- Drive tyre of a 49 kg robotic mower, on wet grass, slopes and thorns, with no upkeep.
- Datum: wheel axis, and the inner face of the rim's outer lip; distances run inward from it.
- Rim: lip 212 mm across and 4 mm thick. Through it go 20 evenly spaced slots, 18 mm round the wheel and 4 mm radially, centred on a 98.5 mm radius. Behind it lies a seat of 184.8 mm, 45 mm long.
- A ring is screwed on from the inside: flat face at 45 mm, then a drum of 220.6 mm growing to 223.8 mm at 136 mm, where a flange 243.6 mm across faces outward.
- The axle runs 158 mm above the ground.
- Nothing may pass 159 mm inward; the wheel arch leaves a 168 mm radius.
- Load 200 N, torque 30 N m, 40 m/min.
- 800 a year.

Thorns rule out air, so the rubber must carry the load and still give. A tread band about 6 mm thick stands on 20 radial webs, 6 mm thick and 30 to 33 mm tall, which rest on the drum and flex over stones.

The bore is 180 mm and stretches 2.7 % onto its seat. The side wall and the webs' inner ends fill the 45 mm between lip and ring, so the tyre can't walk sideways. Friction alone isn't trusted with the torque: 20 tabs enter the lip's slots. At 30 N m they share 305 N, about 15 N each. The stretch, 2.4 mm at the bore's edge, carries them about 2 mm outward. Moulded on the slots' own 98.5 mm radius they would miss the slots, as a 3.6 mm tab has only 0.2 mm to spare on each side of a 4 mm slot. So they are moulded on a 96.4 mm radius and 3 mm thick, which brings them to the middle of the slots with about 0.5 mm to spare on each side.

For grip, 36 ribs 7 to 8 mm high run across the tread, with 36 short ones between them at the inner edge. The tread tapers toward the outer face and the mould parts at the wide inner edge, so the tyre draws off in one direction. Natural rubber is tough and springy, and compression moulding suits these thick sections.

CAD program (CadQuery, mm):

```python
"""Tyre. z runs outward along the axle from the middle of the robot; the inner face of the rim's lip lies at z = 411."""

import cadquery as cq

WHEEL_R, WHEEL_Y = 158, 415  # tyre radius; outer face of the wheel
DRUM_R, WEB_T = 112, 6  # the tyre stands on its ring's drum by webs
TYRE_BORE = 180  # stretched 2.7 % onto the rim's seat
TYRE_IN = 265
TYRE_SEAT_R = 92.4
RIM_R = 106
RING_FACE = 366
LUGS, TABS, TAB_R = 36, 20, 98.5
TAB_MOULD_R = TAB_R - 2.1  # the stretch carries the tabs out to the rim's slots, at TAB_R


def across(points, thick):
    """A side view (x, z), drawn out along y to both sides."""
    return cq.Workplane("XZ").polyline(points).close().extrude(thick / 2, both=True)


def turned(profile):
    """A body of revolution about z from its half section (diameter, z)."""
    points = [(d / 2, z) for d, z in profile]
    return cq.Workplane("XZ").polyline(points).close().revolve(360, (0, 0, 0), (0, 1, 0))


lip = WHEEL_Y - 4
part = turned([(TYRE_BORE, lip), (2 * RIM_R + 0.6, lip), (2 * RIM_R + 2, WHEEL_Y - 1), (268, WHEEL_Y - 3), (272, WHEEL_Y), (292, WHEEL_Y), (302, TYRE_IN), (290, TYRE_IN), (280, lip - 5), (TYRE_BORE, lip - 5)])
for diameter, radius in ((292, 9), (280, 5)):  # outer shoulder, inner corner
    part = part.edges("%CIRCLE").filter(lambda e: abs(e.radius() - diameter / 2) < 0.01).fillet(radius)

for count, start, thick, view in (
        (LUGS, 0, 6, [(148, TYRE_IN), (WHEEL_R, TYRE_IN), (WHEEL_R, TYRE_IN + 25), (WHEEL_R - 4, lip - 6), (WHEEL_R - 11, lip + 1), (143, lip + 1)]),  # ribs across the tread
        (LUGS, 180 / LUGS, 6, [(148, TYRE_IN), (WHEEL_R - 1, TYRE_IN), (WHEEL_R - 1, TYRE_IN + 35), (148, TYRE_IN + 45)]),  # short ribs between them
        (TABS, 0, WEB_T, [(DRUM_R, TYRE_IN + 10), (147, TYRE_IN + 10), (142, lip - 4), (TYRE_SEAT_R + 0.5, lip - 4), (TYRE_SEAT_R + 0.5, RING_FACE), (DRUM_R - 1, RING_FACE)]),  # webs that let it flex
        (TABS, 180 / TABS, 16, [(TAB_MOULD_R - 1.5, lip - 1), (TAB_MOULD_R + 1.5, lip - 1), (TAB_MOULD_R + 1.5, WHEEL_Y - 0.5), (TAB_MOULD_R - 1.5, WHEEL_Y - 0.5)])):  # tabs that the rim drives
    rib = across(view, thick).val()
    part = part.union(cq.Workplane("XY").polarArray(0, start, 360, count).eachpoint(lambda loc: rib.moved(loc)))

result = part
```
